A robot's control head stands on a welded steel frame. Design the frame's outer post, two per robot, 2,000 a year.

Datum is the post's foot, on the robot's top plate, and its outer face. A top rail, 30 mm deep, lies across the post's upper end at a height of 521. At the foot, a sill 30 deep and 20 high butts against the inner side, 40 mm from the outer face. A 20 mm square crossbar lies against the front of the foot. All three are welded on.

A 3 mm gusset lies on the outer face and is held by two M4 screws in the middle of the post's depth, at heights of 17 and 84. Their threads are in a steel bar, 16 x 96 x 4 mm, which must be housed directly behind that face.

The head weighs 2 kg. Someone may push the head fore or aft with up to 180 N, 671 mm above the foot; the two posts share this. The frame is powder coated.

Rail and sill set the post's outline at 40 x 30 mm, and the threaded bar wants a hollow behind the outer face. So I use rectangular S235 tube with a 1.5 mm wall, sawn to 521 mm. It welds well and needs no tooling.

Each post takes 90 N. Above the upper gusset screw the lever is 671 - 84 = 587 mm, which makes 53 N m. The tube's section modulus in that direction, with its rounded corners, is 1,908 mm³, so the stress is 28 MPa, far below the steel's 235. The wall is therefore set by welding and handling more than by strength.

The two 4.5 mm screw holes go through the outer wall only. They lie in the middle of the depth, where bending fore and aft stresses the wall least. Inside, the tube is 27 mm deep, so the 16 mm bar passes in from the open foot.

The model, in CadQuery:

```python
"""Side post. The origin is the middle of its foot, so the outer face lies at x = 20.

TOP_Z, FRAME_Z and the screws' heights are counted from the floor that the robot stands on.
"""

import cadquery as cq

CLEAR = {3: 3.4, 4: 4.5, 5: 5.5, 6: 6.6, 8: 8.4}  # clearance holes
HALF_L = 270
TOP_Z = 358
FRAME_Z = 919
FRAME_D = 30
POST_W = 40
TUBE_T = 1.5
TUBE_R = 2
FRAME_Y = -HALF_L + FRAME_D / 2
RAIL_Z = FRAME_Z - POST_W
GUSSET_ROW = 375
POST_SCREWS = [(FRAME_Y, 442), (FRAME_Y, GUSSET_ROW)]


def at_x(x):
    return cq.Workplane("YZ", origin=(x, 0, 0))


def shifted(spots, by):
    return [(x + by[0], y + by[1]) for x, y in spots]


def tube(wide, high, length):
    outer = cq.Workplane("XY").rect(wide, high).extrude(length).edges("|Z").fillet(TUBE_R)
    inner = (
        cq.Workplane("XY")
        .rect(wide - 2 * TUBE_T, high - 2 * TUBE_T)
        .extrude(length)
        .edges("|Z")
        .fillet(TUBE_R - TUBE_T)
    )
    return outer.cut(inner)


POST_L = RAIL_Z - TOP_Z

result = (
    tube(POST_W, FRAME_D, POST_L)
    .copyWorkplane(at_x(POST_W / 2))
    .pushPoints(shifted(POST_SCREWS, (-FRAME_Y, -TOP_Z)))
    .hole(CLEAR[4], 2 * TUBE_T)
)
```
